One AA cell in a battery box makes its minus connection here, and a 1.4 mm lead is soldered on to carry up to 0.6 A; 20,000 a year. The part carries a coil spring, 5 mm outside and of 0.5 mm wire, which presses on the cell with 7 N. From the cell's axis, the tray's floor is 7.15 mm below and a rib of the lid 5.15 mm above. The part drops from above into a slot of the tray 0.4 mm wide and 10.2 mm long at the floor, centred on the axis; its ribs are drafted 0.6° a side, so it widens upward. Plastic ribs back it, and others stand in front from 3.2 mm off the axis outward. On one side a low rib ends 2.3 mm below the axis, and the lead's channel lies 6.0 to 7.6 mm out. It must stay put while cells are changed.

The slot calls for a flat plate, so this is stamped from 0.3 mm DC01 steel, which draws well, and nickel plated for contact and solder. It is 10 mm wide and 12.15 mm high, from the floor to just under the lid's rib.

The spring needs a joint that conducts and can't be lost. A collar of 3.7 mm bore is drawn up from a pierced hole of about 2.8 mm, inside the end coil, and its rim is rolled over the wire. No separate fastener or solder is needed.

Two barbs, 1 mm wide and 2 mm long, are lanced 3.8 mm off the axis and stand out 0.3 mm. At their tips, 3.1 mm above the floor, the draft has widened the slot to 0.47 mm, so the barbs bite about 0.13 mm into the front ribs. Their free ends point up: the plate slides in and resists being pulled out.

A tag 2.4 mm high reaches 2.3 mm past the edge, over the low rib and into the lead's channel. The upper corners are rounded.

CAD program (build123d, mm):

```python
"""Spring contact. Origin on the cell's axis, at the back of the plate; Y points up from the tray's floor, and Z at the cell."""

from functools import cache
from math import asin, cos, degrees, radians, sin
from build123d import *

CUT = Mode.SUBTRACT
BOX_WALL = 1.3
CELL_D = 14.3
CELL_PITCH = 15.6
CELL_Z = BOX_WALL + CELL_D / 2
CONTACT_T, CONTACT_W, CONTACT_UP, CONTACT_TAG, PIP_D, PIP_H = 0.3, 10, 5, 2.3, 2, 1
SOLDER_TAG = (-1.9, 0.5)  # from the cell's axis up; it reaches over a low rib
BARB_X, BARB_Y, BARB_W, BARB_L, BARB_OUT = 3.8, -4, 1, 2, 0.3  # two lanced barbs a plate, which bite into the ribs in front of it
EYELET_H, EYELET_ROLL = 0.75, 85  # a collar drawn from the plate, and rolled so many degrees over the spring's end coil
SPRING_D = 5
SPRING_WIRE = 0.5


def level(z, up=1):
    """The sketch plane at height z, facing up or down."""
    return Plane((0, 0, z), x_dir=(up, 0, 0), z_dir=(0, 0, up))


def discs(d, z=0, up=1, spots=((0, 0),)):
    with BuildSketch(level(z, up)) as s:
        with Locations(*[(up * x, y) for x, y in spots]):
            Circle(d / 2)
    return s.sketch


def pads(length, width, z, up, spots):
    with BuildSketch(level(z, up)) as s:
        with Locations(*[(up * x, y) for x, y in spots]):
            Rectangle(length, width)
    return s.sketch


def blank(corners):
    """A flat outline through corners (x, y, radius), counter-clockwise."""
    with BuildSketch() as s:
        Polygon(*[c[:2] for c in corners], align=None)
        for x, y, r in corners:
            fillet(s.vertices().sort_by_distance((x, y, 0))[0], r)
    return s.sketch


def contact_outline(cells):
    """Corners (x, y, radius) of a flat contact, about the axis of its first cell."""
    w, down, far = CONTACT_W / 2, BOX_WALL - CELL_Z, (cells - 1) * CELL_PITCH
    low, high = SOLDER_TAG
    tag = [(-w, high, 0.3), (-w - CONTACT_TAG, high, 0.3), (-w - CONTACT_TAG, low, 0.3), (-w, low, 0.3)]
    return [(far + w, down, 0.5), (far + w, CONTACT_UP, 4), (-w, CONTACT_UP, 4), *(tag if cells == 1 else []), (-w, down, 0.5)]


POLES = dict(end="+", spring="-", bridge="-+", head_bridge="+-")
EYELET_D = SPRING_D - 2 * SPRING_WIRE - CONTACT_T
BARB_RISE = degrees(asin(BARB_OUT / BARB_L))


def pole_spots(poles, sign):
    return [(k * CELL_PITCH, 0) for k, pole in enumerate(poles) if pole == sign]


def barb_spots(poles):
    """The middles of the two barbs; their roots are toward the tray's floor."""
    return [(x, BARB_Y - BARB_L / 2) for x in (-BARB_X, (len(poles) - 1) * CELL_PITCH + BARB_X)]


def eyelet(rolled=True):
    """The collar that a spring is put on, as drawn from the plate at z = 0, or with its rim rolled over the end coil."""
    wire, wall = SPRING_WIRE / 2, CONTACT_T / 2
    with BuildPart() as p:
        with BuildSketch(Plane.XZ):
            with Locations((EYELET_D / 2, 0)):
                Rectangle(wall, wire if rolled else EYELET_H, align=Align.MIN)
            if rolled:
                with BuildSketch(mode=Mode.PRIVATE) as rim:
                    Circle(wire + wall)
                    Circle(wire, mode=CUT)
                    Polygon((0, 0), (-cos(radians(EYELET_ROLL)), sin(radians(EYELET_ROLL))), (-1, 1), (-1, 0), align=None, mode=Mode.INTERSECT)
                with Locations((SPRING_D / 2 - wire, wire)):
                    add(rim.sketch)
        revolve(axis=Axis.Z)
    return p.part


def contact(poles, rolled=True):
    """A plate with an embossed pip for each plus button, an eyelet for each spring, and two barbs."""
    with BuildPart() as p:
        extrude(blank(contact_outline(len(poles))), CONTACT_T)
        for spot in pole_spots(poles, "+"):
            extrude(discs(PIP_D + 2 * PIP_H, CONTACT_T, 1, [spot]), PIP_H, taper=45)
            extrude(discs(PIP_D + 2 * PIP_H, 0, 1, [spot]), PIP_H, taper=45, mode=CUT)
        for spot in pole_spots(poles, "-"):
            extrude(discs(EYELET_D, 0, 1, [spot]), CONTACT_T, mode=CUT)
            with Locations((*spot, CONTACT_T)):
                add(eyelet(rolled))
        extrude(pads(BARB_W, BARB_L, 0, 1, barb_spots(poles)), CONTACT_T, mode=CUT)
        with Locations(*[Pos(x, y - BARB_L / 2, CONTACT_T / 2) * Rot(BARB_RISE, 0, 0) * Pos(0, -0.05) for x, y in barb_spots(poles)]):
            Box(BARB_W, BARB_L + 0.05, CONTACT_T, align=(Align.CENTER, Align.MIN, Align.CENTER))
    return p.part


@cache
def make_spring_contact():
    return contact(POLES["spring"])


result = make_spring_contact()
```
